Design the lower housing of a plug-in busbar tap-off box: IP55, 400 V, 20,000 a year. Datum: x from the handle end, y from mid-plane, z from the floor's underside (mm).

- Trunking: face 97 wide at z −1.6. Bars 2 thick at y ±10 and ±30, edges at z −14.6. Plug contacts, 14 × 12 at the floor, at x 46, reaching z −23.5. Shutter probe at (29, 0), to z −31.
- Foam seal: 72 × 85 outside, 3.5 wide, 4 thick, centred at x 54.
- Earth leaf: 10 wide, passes the floor at x 60 to 85.
- Earth terminal: 14 × 12 at (132, −33.7), z 29 to 54, its mouth towards the mid-plane.
- Hooks: 9.4 shafts at (31, ±56), 200 N each; springs 12 across, seated at z 38.5.
- Cover: meets at z 54; its 4 mm foam hangs from z 59.5. Pins 3 × 12 at x 191, z 62, y ±38. Lock insert at (−5.9, 0), top z 60.5.
- Screws: block (9, ±36), (123, ±20), z 11; earth link (132, ±13), z 6; clamp (162, ±25), z 34.
- Gland: M40, end wall, z 28.
- Cable: 19 to 29 across, its underside at z 16 in the clamp.

The base must insulate, seal and carry hook loads in one piece, so it is injection moulded in flame-retardant polycarbonate. The tub is 180 × 94 × 54 mm, with 2.5 mm walls and 1° draft.

Four shrouds, 25 mm long, enclose the plug contacts. They are slotted for the bars and chamfered to find the outlet. A pointed cross beside them reaches z −31 as the probe.

Pads 1.6 mm high set the floor off the casing. A groove 1 mm deep locates the foam, which is then squeezed from 4 to 2.6 mm. At the top a 2.4 mm tongue rises to z 56.7 and presses 1.2 mm into the cover's foam.

The hook guides stand outside the side walls, so their bores never open the sealed space. They are cored from below to avoid thick sections. Each has a 12.6 mm well for its spring. Slides form the cable entry, the hinge holes and, at the handle end, the recess between the foot flange and the rim flange, which no straight pull can release. The hinge holes are 2.98 mm, tight on the pins.

CAD program (CadQuery, mm):

```python
"""Base."""

import cadquery as cq
from math import atan2, cos, radians, sin, sqrt, tan

LENGTH, WIDTH, CORNER, SEAM = 180, 94, 4.5, 54
WALL, RIB, DRAFT, RIB_DRAFT = 2.5, 2, 1, 0.6
FLANGE_OUT, FLANGE_T = 4.5, 3
TONGUE_OUT, TONGUE_W = 0.9, 2.4
FOOT_OUT, FOOT_W, FOOT_TOP, FOOT_T, STAND = 12, 83, 5, 2.5, 1.6
FOOT_PADS = [(-41.5, -37), (-18.5, -14), (-10, -1.5), (2.5, 11.5), (15.5, 29.5), (33.5, 38), (40, 41.5)]
FAR_PADS, FAR_PAD = [(149, -35), (149, 35)], 8
SPINE_OUT, SPINE_W, SPINE_R = 10, 9, 4
SPINE_CORE = 4.5
RIM_TOP = 62
EAR_TIP = 65.5
GASKET_W = 3.5
GASKET_T = 4
SQUEEZE = 0.3
GROOVE = 1
KEEPER_L = 8.2
KEEPER_TOP = 60.5
LUG_Z = 67
LOCK_X = KEEPER_L / 2 - SPINE_OUT
LOCK = [(LOCK_X, 0)]
HINGE_X, HINGE_Y, HINGE_Z = 191, 38, 62
KNUCKLE_R, KNUCKLE_W, KNUCKLE_GAP = 4, 3.8, 0.3
PIN_D, PIN_L = 3, 12
PIN_TIGHT = PIN_D - 0.02
BUS_EDGE = 13
HOOK_X, HOOK_Y, HOOK_R = 31, 56, 7
GUIDE_ROOT, HOOD = 17, 12
DRAW, LIFT = 1, 0.5  # the trunking draws a hook out by DRAW against its spring; after LIFT more, the knob on the hook's top lands on the base
SHAFT_D = 9.4
PLAY = 0.25
COIL_L = 17
WELL_D = 12.6
KNOB_Z = SEAM + DRAW + LIFT
COIL_Z = KNOB_Z - COIL_L
HOOKS = [(HOOK_X, HOOK_Y), (HOOK_X, -HOOK_Y)]
PITCH = 20
LANES = [(i - 1.5) * PITCH for i in range(4)]
BAR_W = 10
BAR_T = 2
CONTACT_W = 14
PLUG_X = 46
SHROUD_L = 25
NOSE_X = 29
NOSE_W = 11
NOSE_L = 31
PLUG_WINDOW, OUTLET_X, OUTLET = (CONTACT_W + 1.5, 13.5), 54, (72, 85)
PLUGS = [(PLUG_X, y) for y in LANES]
BLOCK_Z = 11
BLOCK_SCREWS = [(x, s * y) for x, y in ((9, 36), (123, PITCH)) for s in (-1, 1)]
LINK_SCREW_X = (34.5, 57.5, 73.5)
TERMINAL = (12, 14, 25)
EARTH_X = 132
EARTH_Z = 6
EARTH_TERMINAL_Y = 33.7
EARTH_SCREW_Y = 13
LEAF_WINDOW = (58.8, 85.5)
EARTH_SCREWS = [(EARTH_X, -EARTH_SCREW_Y), (EARTH_X, EARTH_SCREW_Y)]
ENTRY_D, ENTRY_Z, CABLE_D, SADDLE_Z = 40.3, 28, 29, 16
CLAMP_X = 162
CLAMP_Y = 25
CLAMP_Z = 34
CLAMP_SCREWS = [(CLAMP_X, -CLAMP_Y), (CLAMP_X, CLAMP_Y)]
BOSS_D = 7
PILOT = 2.8
PILOT_L = 8.5
INSERT_D = 4
INSERT_L = 5
MIDDLE = [(0, 0)]


def lean(height, draft=RIB_DRAFT):
    return height * tan(radians(draft))


def tangent(start, end, step):
    """Heading and length of the straight between two bends with these centres, whose radii differ by step."""
    dx, dz = end[0] - start[0], end[1] - start[1]
    length = sqrt(dx**2 + dz**2 - step**2)
    return atan2(dz, dx) - atan2(step, length), length


def oblong(x0, x1, width, radius):
    return cq.Sketch().push([((x0 + x1) / 2, 0)]).rect(x1 - x0, width).reset().vertices().fillet(radius)


def plan(out):
    """The outline of the tub at the seam, grown by out."""
    return oblong(-out, LENGTH + out, WIDTH + 2 * out, CORNER + out)


def outlet(out):
    """The outline of the outlet gasket, grown by out."""
    return oblong(OUTLET_X - OUTLET[0] / 2 - out, OUTLET_X + OUTLET[0] / 2 + out, OUTLET[1] + 2 * out, CORNER + out)


def lobes(root_y, root_w, tip_y, radius):
    """A tapered, round-nosed outline on each side of the box, at the hooks."""
    heading, length = tangent((root_w / 2, root_y), (0, tip_y - radius), radius)
    x, y = root_w / 2 + length * cos(heading), root_y + length * sin(heading)
    outline = cq.Sketch()
    for s in (1, -1):
        lobe = (
            cq.Workplane("XY")
            .moveTo(HOOK_X + s * root_w / 2, s * root_y)
            .lineTo(HOOK_X + s * x, s * y)
            .threePointArc((HOOK_X, s * tip_y), (HOOK_X - s * x, s * y))
            .lineTo(HOOK_X - s * root_w / 2, s * root_y)
            .close()
        )
        outline = outline.face(lobe.val())
    return outline


def drafted(outline, z0, z1, draft=DRAFT, edge=0):
    """An outline at z0 that narrows towards z1, where its edge may be rounded."""
    part = cq.Workplane("XY", origin=(0, 0, z0)).placeSketch(outline).extrude(abs(z1 - z0), taper=draft)
    if edge:
        part = part.faces(">Z").edges().fillet(edge)
    if z1 < z0:
        part = part.mirror("XY", (0, 0, z0))
    return part


def posts(places, size, z0, z1, draft=RIB_DRAFT):
    """Bosses, ribs, holes and cores: round (a diameter) or square (length, width), narrowing from z0 to z1."""
    outline = cq.Sketch().push(places)
    outline = outline.rect(*size) if isinstance(size, tuple) else outline.circle(size / 2)
    return drafted(outline, z0, z1, draft)


def across(*points, width=2 * WIDTH):
    """A profile in x and z, drawn across the box."""
    return cq.Workplane("XZ").polyline(points).close().extrude(width / 2, both=True)


def plug_cells(z):
    """Walls that shut each plug contact in; those of the block stand on those of the base."""
    span = LINK_SCREW_X[1] - LINK_SCREW_X[0]
    walls = posts([(PLUG_X, 0)], (span + RIB, 4 * PITCH + RIB), z, EARTH_Z)
    return walls.cut(posts(PLUGS, (span - RIB, PITCH - RIB), EARTH_Z, z))


def tub_room():
    return drafted(plan(-WALL), SEAM, WALL, edge=0.6)


def base_knuckles():
    """The two cheeks of a hinge."""
    start, foot = LENGTH - 1, KNUCKLE_R + 0.2
    cheeks = [(HINGE_X, s * (KNUCKLE_W + KNUCKLE_GAP)) for s in (-1, 1)]
    sides = [(HINGE_X - KNUCKLE_R, HINGE_Z), (HINGE_X - foot, SEAM), (start, SEAM), (start, SEAM - 16),
             (HINGE_X + KNUCKLE_R, SEAM - FLANGE_T), (HINGE_X + foot, SEAM), (HINGE_X + KNUCKLE_R, HINGE_Z)]
    profile = (
        cq.Workplane("XZ")
        .polyline(sides)
        .threePointArc((HINGE_X, HINGE_Z + KNUCKLE_R), sides[0])
        .close()
        .moveTo(HINGE_X, HINGE_Z)
        .circle(PIN_TIGHT / 2)
        .extrude(PIN_L, both=True)
    )
    return (
        posts(cheeks, (40, KNUCKLE_W), SEAM, SEAM + 20)
        .union(posts(cheeks, (40, KNUCKLE_W), SEAM, SEAM - 20))
        .intersect(profile)
    )


def shrouds():
    # Sleeves round the plug contacts, chamfered to find the outlet and slotted for the bars
    return (
        posts(PLUGS, (PLUG_WINDOW[0] + 2 * RIB, PLUG_WINDOW[1] + 2 * RIB), 0, -SHROUD_L)
        .faces("<Z").edges().chamfer(1.2)
        .cut(posts(PLUGS, (2 * PITCH, BAR_T + 1.5), -SHROUD_L, 1.5 - STAND - BUS_EDGE))
        .cut(posts(PLUGS, (2 * PITCH, BAR_T + 4.5), -SHROUD_L, 3 - SHROUD_L, 30))
    )


def nose():
    # A pointed cross that leads into the outlet, trips its shutter and passes between the bars L2 and L3
    return (
        posts(MIDDLE, (NOSE_W, WALL), 0, -NOSE_L)
        .union(posts(MIDDLE, (WALL, NOSE_W), 0, -NOSE_L))
        .intersect(turned((0, 0), (NOSE_W + 4, 0), (RIB, -NOSE_L), (0, -NOSE_L)))
    )


def earth_guide():
    # Ribs on the side wall that keep the earth terminal from turning with the key, and a lip before its mouth
    wall, mouth, side, top = 1.5 - WIDTH / 2, TERMINAL[0] / 2 - EARTH_TERMINAL_Y, TERMINAL[1] / 2 + 1.4, SEAM - 4
    part = posts([(EARTH_X + side - 1, mouth + WALL / 2)], (5, WALL), WALL, top)
    for x, reach in ((EARTH_X - side, 9), (EARTH_X + side, mouth + RIB - wall)):
        part = part.union(posts([(x, wall + reach / 2)], (3, reach), WALL, top))
    return part


def turned(*points):
    """A round part, from its half section."""
    return cq.Workplane("XZ").polyline(points).close().revolve(360, (0, 0, 0), (0, 1, 0))


guide_r = HOOK_R + lean(SEAM + HOOD)

# Tub, flange, hinges, and the tongue that presses into the cover gasket
gap = posts([(LENGTH, 0)], (3 * FLANGE_OUT, CABLE_D), SEAM - FLANGE_T, SEAM)  # for a gland's hexagon
base = (
    drafted(plan(0), SEAM, 0, edge=1.5)
    .union(drafted(plan(FLANGE_OUT), SEAM, SEAM - FLANGE_T, edge=1).cut(gap))
    .union(drafted(plan(TONGUE_OUT), SEAM, RIM_TOP - WALL - GASKET_T * (1 - SQUEEZE)))
    .cut(drafted(plan(TONGUE_OUT - TONGUE_W), RIM_TOP - WALL, SEAM))
)
for y in (-HINGE_Y, HINGE_Y):
    base = base.union(base_knuckles().translate((0, y, 0)))

# Hook guides; their outer halves run on as hoods, whose edges stop the hooks
base = (
    base.union(drafted(lobes(WIDTH / 2 - 2, GUIDE_ROOT, HOOK_Y + guide_r, guide_r), SEAM, -HOOD, RIB_DRAFT))
    .cut(posts([(HOOK_X, 0)], (2 * GUIDE_ROOT, 2 * (HOOK_Y + lean(HOOD))), -HOOD, 0))
    .cut(posts([(HOOK_X, 0)], (3, 2 * EAR_TIP), -HOOD, 3 - HOOD))
    .cut(posts(HOOKS, SHAFT_D + PLAY, -HOOD, SEAM))
)

# Wells for the hooks' springs, and the guides' cores
base = (
    base.cut(posts(HOOKS, WELL_D, SEAM, COIL_Z))
    .cut(drafted(lobes(WIDTH / 2 - 0.5, GUIDE_ROOT - 5.5, HOOK_Y + 1, 2.5), 0, COIL_Z - 4, RIB_DRAFT))
    .cut(posts([(HOOK_X, s * (WIDTH / 2 + 0.8)) for s in (-1, 1)], (GUIDE_ROOT - 5, 3), 0, SEAM - FLANGE_T))
)

# Foot flange on its pads
base = (
    base.union(posts([(1 - FOOT_OUT / 2, 0)], (FOOT_OUT + 2, FOOT_W), FOOT_TOP, -STAND))
    .cut(across((-FOOT_OUT, FOOT_TOP), (-FOOT_OUT, FOOT_TOP - lean(FOOT_OUT, DRAFT)), (0, FOOT_TOP)))
)
for (_, y0), (y1, y2) in zip(FOOT_PADS, FOOT_PADS[1:]):
    base = base.cut(posts([(-FOOT_OUT / 2, (y0 + y1) / 2)], (FOOT_OUT + 1.5, y1 - y0), -STAND, FOOT_TOP - FOOT_T))
    if y2 - y1 > 3 * RIB:
        base = base.cut(
            posts([(1 - FOOT_OUT / 2, (y1 + y2) / 2)], (FOOT_OUT - RIB, y2 - y1 - 2 * RIB), -STAND, FOOT_TOP - FOOT_T)
        )
base = base.union(posts(FAR_PADS + EARTH_SCREWS, FAR_PAD, 0, -STAND))

# Rounded spine
spine, back = oblong(-SPINE_OUT, SPINE_W, SPINE_W, SPINE_R), KEEPER_L - SPINE_OUT
base = (
    base.union(drafted(spine, SEAM, FOOT_TOP - 1))
    .cut(drafted(oblong(WALL - SPINE_OUT, -0.5, SPINE_CORE, RIB), -STAND, SEAM - FLANGE_T, RIB_DRAFT))
    .union(
        drafted(spine, SEAM, KEEPER_TOP, RIB_DRAFT)
        .intersect(posts([(back - SPINE_OUT, 0)], (2 * SPINE_OUT, 2 * SPINE_W), SEAM, LUG_Z))
    )
    .cut(posts(LOCK, INSERT_D, KEEPER_TOP, KEEPER_TOP - INSERT_L - 1, 0))
    .cut(tub_room())
)

# The plug, the earth leaf's window and the gasket's groove
base = (
    base.union(shrouds())
    .cut(posts(PLUGS, PLUG_WINDOW, -SHROUD_L, WALL))
    .union(plug_cells(WALL))
    .union(nose().translate((NOSE_X, 0, 0)))
    .cut(drafted(oblong(*LEAF_WINDOW, BAR_W + 1.5, 0.5), 0, WALL))
    .cut(drafted(outlet(PLAY), 0, GROOVE, 0).cut(drafted(outlet(-GASKET_W - PLAY), 0, GROOVE, 0)))
)

# Bosses for block and earth link, the earth terminal's guide, the cable's saddle and entry
cable = cq.Workplane("YZ", origin=(CLAMP_X, 0, SADDLE_Z + CABLE_D / 2)).circle(CABLE_D / 2).extrude(RIB, both=True)
entry = cq.Workplane("YZ", origin=(LENGTH - WALL / 2, 0, ENTRY_Z)).circle(ENTRY_D / 2).extrude(WALL, both=True)
base = (
    base.union(posts(BLOCK_SCREWS, BOSS_D, WALL, BLOCK_Z))
    .cut(posts(BLOCK_SCREWS, PILOT, BLOCK_Z, BLOCK_Z - PILOT_L, 0))
    .union(posts(EARTH_SCREWS, 2 * INSERT_D, WALL, EARTH_Z))
    .cut(posts(EARTH_SCREWS, INSERT_D, EARTH_Z, EARTH_Z - INSERT_L - 1, 0))
    .union(earth_guide())
    .union(posts([(CLAMP_X, 0)], (RIB, 2 * CLAMP_Y), WALL, ENTRY_Z - 5))
    .cut(cable)
    .union(posts(CLAMP_SCREWS, BOSS_D + 2, WALL, CLAMP_Z))
    .cut(posts(CLAMP_SCREWS, PILOT + 0.6, CLAMP_Z, WALL))
    .cut(entry)
)

result = base
```
